A drone's 10-litre tank hangs between four round legs. I need the piece that ties it to each leg: 2,400 a year, ideally one design for left and right.

Origin on the leg's axis, y toward the tank, x toward the other leg on the same side. The leg is a 20 mm laminate tube that must not be drilled. The tank has a flat at y = 15.5, from x = -12 to 26, with an M5 threaded insert at x = 17.5. Its screw has a head 8.5 mm across and goes in from the leg's side, past the leg. The tank comes off for cleaning by these screws alone, and your piece stays on the leg.

Each piece carries 70 N, mostly along the leg, at full thrust with a full tank. Spray and rinse water reach it.

Since the leg may not be drilled, the clamp holds by friction: a ring round the tube, split by a 3 mm slit and drawn together by two M3 screws, 14 mm apart. It is 22 mm long, which spreads the pinch along the laminate.

Everything except the holes has one constant section, so I extrude it in 6063-T6, saw it to length, mill the slit and drill in a jig. Anodising handles the spray.

The ring is 25 mm outside. A foot 18 mm wide, from x = -7 to 11, reaches the tank's flat, and from it an ear, 4 mm thick, runs out to x = 23 for the M5 screw. At x = 17.5 the screw's head clears the ring by 0.75 mm, so a key goes straight in beside the leg and the tank comes off without disturbing the grip.

The section is the same from end to end. Turned end for end, one piece therefore points its ear either way and serves left and right legs.

The model, in build123d:

```python
"""Tank clamp."""

from build123d import *

UP, DOWN = (Align.CENTER, Align.CENTER, Align.MIN), (Align.CENTER, Align.CENTER, Align.MAX)
M3_CLEAR = 3.4
M5_CLEAR = 5.5
LEG_D = 20
PINCH_SLIT, PINCH_W, PINCH_TIP = 3, 12, 4
BRACE_L = 22
BRACE_D = 25
BRACE_PINCH_Y = -16.5
BRACE_SCREW_Z = 7
BRACE_FOOT, BRACE_FOOT_W, BRACE_EAR_T, BRACE_EAR_X, BRACE_EAR_END = 15.5, 14, 4, 17.5, 23  # the ear carries the tank screw beside the leg
ALONG_X = Rot(0, 90, 0)
ALONG_Y = Rot(-90, 0, 0)


def brace_outline():
    with BuildSketch() as outline:
        Circle(BRACE_D / 2)
        Rectangle(PINCH_W, PINCH_TIP - BRACE_PINCH_Y, align=(Align.CENTER, Align.MAX))
        with Locations((0, BRACE_FOOT)):
            Rectangle(BRACE_FOOT_W, BRACE_FOOT, align=(Align.CENTER, Align.MAX))
            Rectangle(BRACE_EAR_END, BRACE_EAR_T, align=(Align.MIN, Align.MAX))
            Rectangle(LEG_D / 2 + 1, BRACE_FOOT, align=(Align.MIN, Align.MAX))  # the ear's root
        fillet(outline.vertices(), 0.5)
    return outline.sketch


with BuildPart() as clamp:
    extrude(brace_outline(), amount=BRACE_L / 2, both=True)
    Cylinder(LEG_D / 2, BRACE_L, mode=Mode.SUBTRACT)
    Box(PINCH_SLIT, BRACE_D, BRACE_L, align=(Align.CENTER, Align.MAX, Align.CENTER), mode=Mode.SUBTRACT)
    for z in (-BRACE_SCREW_Z, BRACE_SCREW_Z):
        with Locations(Pos(0, BRACE_PINCH_Y, z) * ALONG_X):
            Cylinder(1.5, 10, align=UP, mode=Mode.SUBTRACT)  # M3
            Cylinder(M3_CLEAR / 2, 10, align=DOWN, mode=Mode.SUBTRACT)
    with Locations(Pos(BRACE_EAR_X, BRACE_FOOT, 0) * ALONG_Y):
        Cylinder(M5_CLEAR / 2, BRACE_EAR_T, align=DOWN, mode=Mode.SUBTRACT)

result = clamp.part
```
